The forearm of a palletizing robot, 300 a year. Measure from the elbow pivot, forward and up.

- Elbow: two taper bearings 60 x 100 x 30, inner ends 28 mm either side of the middle, with 80 x 100 x 10 seals outside them. The fork is 152 mm wide inside.
- Wrist, 1,400 mm ahead: two bearings 50 x 90 x 21.75, inner ends 36 mm from the middle, with 70 x 90 x 10 seals. Same fork width.
- Tail pivot, 448 mm behind and 43 mm up: a flanged steel bush, 68 mm across and 70 mm long overall, flange 76 x 5 on the right. The drive rod pulls here.
- At 156° between the arms, the tail meets a 60 mm wide buffer squarely, 56 mm from its pivot.
- A 15 mm harness runs along the left side, partly inside.

Peak loads are 7.9 kN across at the wrist and 47 kN from the drive rod at the tail. Every kilogram loads the shoulder, so stay under 60 kg. Damp hall.

Weight decides the material. A hollow A356 sand casting, heat-treated to T6, comes to about 45 kg. Iron with the same walls would be over twice that.

The beam is a closed box with 14 mm walls. It is about 330 mm deep over the elbow, where the moment peaks, and 118 mm at the wrist. It is at most 130 mm wide, with the hubs 140 mm, inside the 152 mm forks. Long windows through both sides save weight and let the core out. Beside them, 7.9 kN shared by two chords over a 350 mm opening, plus the beam's own bending, makes about 35 MPa. The hollow tail, which the rod loads 69 mm to the side of its middle, sees about 70.

Each hub is one plain bore, since bearings and seals share an outside diameter. Grooves for circlips give the bearings their stops. All three pivots are bored in one clamping, so that they stay parallel.

The tail has a flat for the buffer. A slot in the left side lets the harness in, and two bosses carry its clamps.

CAD program (build123d, mm):

```python
"""Forearm, from the elbow pivot: x forward, y up, z to the right."""

import math
from functools import cache
from types import SimpleNamespace as Sizes
from build123d import *

FOREARM_L = 1400
CRANK_L = 450  # also the forearm's tail
TAIL_ANGLE = 174.5  # tail and crank, from the forearm's line
OPENING = (38, 154)  # the angle between the arms, for a reach of 3210; 1 degree beyond, a switch cuts the drives
ARM_STOPS = (OPENING[0] - 2, OPENING[1] + 2)  # where the buffers on the lower arm's back are met
DRAFT = 1.2
STOCK = 3  # on cast faces that are machined
LEAD_IN = 1
TIGHT_LIGHT = 0.09
PITCH = {3: 0.5, 4: 0.7, 5: 0.8, 6: 1, 8: 1.25, 10: 1.5, 12: 1.75, 16: 2, 20: 2.5, 24: 3}
TAPER = {35: Sizes(name="30207", od=72, t=18.25, b=17, c=15, rollers=17, grams=(106, 214)),
         50: Sizes(name="30210", od=90, t=21.75, b=20, c=17, rollers=20, grams=(178, 362)),
         60: Sizes(name="33112", od=100, t=30, b=30, c=23, rollers=22, grams=(320, 600))}
LARGE = Sizes(d=50, seal=(60, 80, 8), eye_w=60, eye_d=122, host_w=70, host_d=104, shim=(70, 90), neck=52)  # neck: how far out it begins on a trunnion
TAIL_BUSH = Sizes(d=68, flange=(76, 5))  # shrunk into the forearm's tail, so that pin, collar and end disc bear on steel
HUB_HALF = 70
ELBOW = Sizes(d=60, seal=(80, 100, 10), flange=(160, 20), screws=(6, 10, 132), boss=180, tie=220)
WRIST = Sizes(d=50, seal=(70, 90, 10), flange=(120, 14), screws=(6, 8, 96), boss=136, tie=140)
CIRCLIP = Sizes(t=3, groove=3.15, deep=1.75, wide=8, gap=12, hole=3.5)  # DIN 472, 90 and 100: the cups abut on them, so that each hub is one plain bore
CLIP_TAP = (6, 12)
PAD, PAD_SPOT = 46, 50  # cast bosses for clips and grease ports, and their spot faces
BRANCH = 15
BUFFER = Sizes(long=100, wide=60, high=60, plate=6, screws=[(-25, 0), (25, 0)])  # the turret's; those on the lower arm share its length and width, and take about 1300 J in 37 mm
ARM_BUFFER = Sizes(high=70, pad=96, places=[(398, 69), (948, 0)], nose=90)  # places: x, z
FOREARM_WALL = 14
FOREARM_ROWS = [(-450, 2, 86, -30, 30, 14), (-350, 16, 146, -33, 33, 16), (-250, 32, 194, -48, 48, 20), (-130, -8, 240, -63, 63, 24),
                (0, -62, 268, -65, 65, 24), (130, -42, 282, -65, 65, 24), (280, 6, 281, -65, 65, 24), (450, 36, 265, -65, 65, 24),
                (650, 28, 233, -64, 64, 24), (950, -8, 168, -61, 61, 24), (1200, -42, 108, -58, 58, 22), (1400, -58, 60, -56, 56, 20)]
FOREARM_WINDOW = (710, 134, 350, 64, -10)  # through both sides: x, y, length, width, slant
FOREARM_PORT = (290, 160, 200, 70, 0)  # cable way in the left side
FOREARM_CLIPS = [(-215, 135, 22), (1110, 56, -10)]  # x, y, slant


def polar(length, angle):
    return Vector(length * math.cos(math.radians(angle)), length * math.sin(math.radians(angle)))


def clip_size(d):
    """A P-clip's screw beside, and the bundle's axis above, its foot."""
    return d / 2 + 9, d / 2 + 3


def cone_back(trunnion):
    """From the forearm's middle to the back of a bearing's inner ring."""
    return HUB_HALF - trunnion.seal[2] - 2


FLIP = Rot(180, 0, 0)
TAIL = polar(CRANK_L, TAIL_ANGLE)
FOREARM_CLIP_SEATS = [Pos(x, y, -HUB_HALF) * Rot(0, 0, slant + 90) * FLIP for x, y, slant in FOREARM_CLIPS]
CLIP_SCREW, CLIP_PAD = Pos(clip_size(BRANCH)[0], 0), Pos(8, 0)


def turned(profile, edge=0):
    """A profile of (diameter, z) revolved about z, its corners rounded by edge."""
    with BuildPart() as part:
        with BuildSketch(Plane.XZ) as sketch:
            with BuildLine():
                Polyline(*[(d / 2, z) for d, z in profile], close=True)
            make_face()
            if edge:
                fillet([v for v in sketch.vertices() if v.X > 0.1], edge)
        revolve(axis=Axis.Z)
    return part.part


def rod(d, z0, z1):
    return Solid.make_cylinder(d / 2, z1 - z0, Plane.XY.offset(z0))


def outline(points, radius):
    """A polygon with rounded corners: one radius, or one for each corner."""
    radii = radius if isinstance(radius, tuple) else (radius,) * len(points)
    with BuildSketch() as sketch:
        with BuildLine():
            Polyline(*points, close=True)
        make_face()
        for point, r in zip(points, radii):
            fillet(sketch.vertices().sort_by_distance((*point, 0))[0], r)
    return sketch.face()


def oblong(x0, x1, y0, y1, radius):
    return outline([(x0, y0), (x1, y0), (x1, y1), (x0, y1)], radius)


def slot(x, y, length, width, slant=0):
    with BuildSketch() as sketch:
        with Locations((x, y)):
            SlotOverall(length, width, rotation=slant)
    return sketch.face()


def slab(face, z0, z1, parting, edge=0, slope=DRAFT):
    """A cast prism: the face lies in the parting, the walls lean in from there, and the far edges are rounded."""
    face = face if face.normal_at().Z > 0 else -face
    halves = []
    for end in (z0, z1):
        if end != parting:
            half = Solid.extrude(face, (0, 0, abs(end - parting)))
            half = half.draft(half.faces().sort_by(Axis.Z)[1:-1], Plane.XY, slope)
            if edge:
                half = half.fillet(edge, half.faces().sort_by(Axis.Z)[-1].edges())
            halves.append(Pos(0, 0, parting) * (half if end > parting else half.mirror(Plane.XY)))
    return halves[0].fuse(halves[1]) if len(halves) > 1 else halves[0]


def boss(d, z0, z1, parting, edge=3):
    """A round cast boss with its draft."""
    lean = 2 * math.tan(math.radians(DRAFT))
    solid = turned([(0, z0), *[(d - lean * abs(z - parting), z) for z in sorted({z0, parting, z1})], (0, z1)]).solid()
    rims = [e for e in solid.edges().filter_by(GeomType.CIRCLE) if abs(e.arc_center.Z - parting) > 0.1]
    return solid.fillet(edge, rims) if edge else solid


def section(x, y0, y1, z0, z1, radius, parting):
    """A link's outline across x: four rounded corners, and walls that lean in from the parting."""
    up, down = [abs(z - parting) * math.tan(math.radians(1.5 * DRAFT)) for z in (z1, z0)]
    corners = [Vector(x, y, z) for y, z in ((y1, parting), (y1 - up, z1), (y0 + up, z1), (y0, parting), (y0 + down, z0), (y1 - down, z0), (y1, parting))]
    edges, last = [], corners[0]
    for k in range(1, 7):
        if k % 3 == 0:
            edges.append(Edge.make_line(last, corners[k]))
            last = corners[k]
            continue
        back, on = (corners[k - 1] - corners[k]).normalized(), (corners[k + 1] - corners[k]).normalized()
        half = math.acos(back.dot(on)) / 2
        start, end = [corners[k] + way * (radius / math.tan(half)) for way in (back, on)]
        crown = corners[k] + (back + on).normalized() * (radius / math.sin(half) - radius)
        edges += [Edge.make_line(last, start), Edge.make_three_point_arc(start, crown, end)]
        last = end
    return Wire(edges)


def row_at(rows, x):
    """The row at x, on curves that pass through the given rows and never overshoot them."""
    rates = [[(v - u) / (b[0] - a[0]) for u, v in zip(a, b)] for a, b in zip(rows, rows[1:])]
    slopes = [rates[0], *([2 * p * q / (p + q) if p * q > 0 else 0 for p, q in zip(a, b)] for a, b in zip(rates, rates[1:])), rates[-1]]
    k = max(i for i, row in enumerate(rows[:-1]) if row[0] <= x)
    h = rows[k + 1][0] - rows[k][0]
    t = (x - rows[k][0]) / h
    return [(1 + 2 * t) * (1 - t) ** 2 * a + t * (1 - t) ** 2 * h * p + t * t * (3 - 2 * t) * b + t * t * (t - 1) * h * q
            for a, b, p, q in zip(rows[k], rows[k + 1], slopes[k], slopes[k + 1])]


def lofted(rows, parting, wall=0, span=None, count=15):
    """A link's skin through its rows; with a wall, the room inside it over that span."""
    x0, x1 = span or (rows[0][0], rows[-1][0])
    steps = [row_at(rows, x0 + (x1 - x0) * k / (count - 1)) for k in range(count)]
    return Solid.make_loft([section(x, y0 + wall, y1 - wall, z0 + wall, z1 - wall, r - 0.7 * wall, parting) for x, y0, y1, z0, z1, r in steps])


def cut(*solids):
    add(list(solids), mode=Mode.SUBTRACT)


def tap_drill(m, depth, pitch=None):
    """The drill for a blind thread: diameter, and depth at full diameter."""
    pitch = pitch or PITCH[m]
    return m - pitch, depth + 3 * pitch


@cache
def thread_hole(m, depth, drilled, pitch):
    core, deep = tap_drill(m, depth, pitch)
    deep = drilled or deep
    return turned([(0, 0), (m, 0), (m, -depth), (core, -depth), (core, -deep), (0, -deep - 0.3 * core)])


def tapped(m, depth, spots=((0, 0),), drilled=None, pitch=None):
    cut(*[Pos(*spot) * thread_hole(m, depth, drilled, pitch) for spot in spots])


def drilled(d, depth, spots=((0, 0),)):
    cut(*[Pos(*spot) * rod(d, -depth, 0) for spot in spots])


def faced(d, spots=((0, 0),), high=STOCK + 1):
    cut(*[Pos(*spot) * rod(d, 0, high) for spot in spots])


def bored(d, depth, lead=LEAD_IN):
    cut(turned([(0, 0), (d + 2 * lead, 0), (d, -lead), (d, -depth), (0, -depth)]))


def clip_seats(*seats):
    with Locations(*seats):
        faced(PAD_SPOT, [tuple(CLIP_PAD.position)])
        tapped(*CLIP_TAP, [tuple(CLIP_SCREW.position)])


def arm_nose(opening, half):
    """A flat beside a pin of the drive rod, which meets a buffer on the lower arm squarely at this angle between the arms; x runs along the lower arm."""
    reach = polar(CRANK_L, opening + TAIL_ANGLE - 180).Y - ARM_BUFFER.pad - ARM_BUFFER.high
    return slab(oblong(-ARM_BUFFER.nose / 2, ARM_BUFFER.nose / 2, -reach, 0, 8), -half, half, 0, 3)


@cache
def forearm_skin():
    with BuildPart() as part:
        add(lofted(FOREARM_ROWS, 0, count=24))
        add(boss(ELBOW.boss, -HUB_HALF - STOCK, HUB_HALF + STOCK, 0))
        add(Pos(FOREARM_L, 0) * boss(WRIST.boss, -HUB_HALF - STOCK, HUB_HALF + STOCK, 0))
        add(Pos(TAIL) * boss(LARGE.host_d, -LARGE.host_w / 2 - STOCK, LARGE.host_w / 2 + STOCK, 0))
        add(Pos(TAIL) * Rot(0, 0, 180 - ARM_STOPS[1]) * arm_nose(ARM_STOPS[1], BUFFER.wide / 2 - 2))
        for seat, root in zip(FOREARM_CLIP_SEATS, (-26, -18)):
            add(seat * CLIP_PAD * boss(PAD, root, STOCK, root, 2))
    return part.part


@cache
def forearm_rooms():
    """What the core leaves open: the beam round the elbow's hub, the long windows and the cable way."""
    beam = lofted(FOREARM_ROWS, 0, FOREARM_WALL, (60 - CRANK_L, FOREARM_L - 66), 21) - rod(ELBOW.boss - 14, -80, 80)
    return [beam, slab(slot(*FOREARM_WINDOW), -100, 100, 0), slab(slot(*FOREARM_PORT), -100, -20, -20)]


def hub_depth(trunnion):
    return HUB_HALF - cone_back(trunnion) + TAPER[trunnion.d].t


@cache
def make_forearm():
    with BuildPart() as part:
        add(forearm_skin())
        for room in forearm_rooms():
            cut(room)
        for x, trunnion in ((0, ELBOW), (FOREARM_L, WRIST)):
            od, back = TAPER[trunnion.d].od, hub_depth(trunnion)
            with Locations(Pos(x, 0, HUB_HALF), Pos(x, 0, -HUB_HALF) * FLIP):
                faced(trunnion.boss + 2)
                bored(od - TIGHT_LIGHT, HUB_HALF + 1)
                cut(rod(od + 2 * CIRCLIP.deep, -back - CIRCLIP.t, CIRCLIP.groove - back - CIRCLIP.t))
        with Locations((TAIL.X, TAIL.Y, LARGE.host_w / 2)):
            faced(LARGE.host_d + 2, [(0, 0, 0), (0, 0, -LARGE.host_w - STOCK - 1)])
            drilled(TAIL_BUSH.flange[0] + 1, TAIL_BUSH.flange[1])
            with Locations((0, 0, -TAIL_BUSH.flange[1])):
                bored(TAIL_BUSH.d, LARGE.host_w)
        clip_seats(*FOREARM_CLIP_SEATS)
    return part.part


result = make_forearm()
```
